- What it does: closes the end of a sliding steel handle on a hand vise, gives the finger a smooth place to push, and stops the handle falling out of the screw head.
- Handle: 3.5 mm round bar with a 0.4 mm end chamfer. Measured from the bar's end, it is knurled for 5 mm and has a groove 0.7 mm wide and 3.1 mm across centred at 6 mm. A second groove starts at 8.25 mm and should stay uncovered.
- Screw head: 4 mm cross hole, which the cap must not enter.
- Length beyond the bar's end: 5 mm at most, for the shipping box.
- Load: 30 N sideways from a finger, and light knocks when the handle drops through its hole.
- Fitted by a straight push, with no glue.
- Skin contact, damp and flux.
- Four per vise, so 400,000 a year; cost is critical.

Injection-moulded HDPE suits a push-on part: it stretches over the bar and springs back, and damp and flux don't harm it. It is moulded in red.

The bore is 3.4 mm on a 3.5 mm bar, so it grips the knurl, and a 0.3 mm lead-in starts the push. An inner bead of 3.25 mm, 2 mm from the mouth, drops into the bar's groove as a second hold. It stands only 0.075 mm proud of the bore, so the cap strips off a plain core pin without a collapsing core.

The bore is 8 mm deep, which stops the mouth just short of the second groove. The cap is 10 mm long, so it adds 2 mm to the bar's end. Its mouth is 6.2 mm across and can't enter the 4 mm hole. The outside has 1 degree of draft and ends in a dome for the finger. The wall is 1.3 to 1.4 mm along the bore and about 1 mm at its bottom corner.

The model, in CadQuery:

```python
"""End cap, with its mouth at z = 0 and its dome up; the bar's end sits at z = 8, on the bottom of the bore."""

from math import cos, radians, tan
import cadquery as cq

DRAFT = 1
RING_W = 0.7
CAP_D, CAP_L, CAP_DOME_R = 6.2, 10, 2.9
CAP_BORE = 3.4
CAP_DEPTH = 8
CAP_LEAD = 0.3
BEAD_AT, BEAD_D = 6, 3.25  # from the bar's end to the groove in which the cap's bead catches, and the bead's inner diameter


def slope(run, angle=DRAFT):
    """How far a drafted face leans over a run."""
    return run * tan(radians(angle))


def cap_bore():
    """The hollow of a cap: a lead-in, then the bore with its bead."""
    r, bead = CAP_BORE / 2, CAP_DEPTH - BEAD_AT
    return (
        cq.Workplane("XZ")
        .polyline([(0, 0), (r + CAP_LEAD, 0), (r, CAP_LEAD), (r, bead - RING_W / 2), (BEAD_D / 2, bead),
                   (r, bead + RING_W / 2), (r, CAP_DEPTH), (0, CAP_DEPTH)])
        .close()
        .revolve(360, (0, 0, 0), (0, 1, 0))
    )


r = CAP_D / 2
# the dome starts and ends this far from the corner of the drafted side and the top
dome_run = CAP_DOME_R * tan(radians((90 - DRAFT) / 2))
dome_z = CAP_L - dome_run * cos(radians(DRAFT))

cap = (
    cq.Workplane("XZ")
    .moveTo(0, 0)
    .lineTo(r, 0)
    .lineTo(r - slope(dome_z), dome_z)
    .tangentArcPoint((r - slope(CAP_L) - dome_run, CAP_L), relative=False)
    .lineTo(0, CAP_L)
    .close()
    .revolve(360, (0, 0, 0), (0, 1, 0))
    .cut(cap_bore())
)

result = cap
```
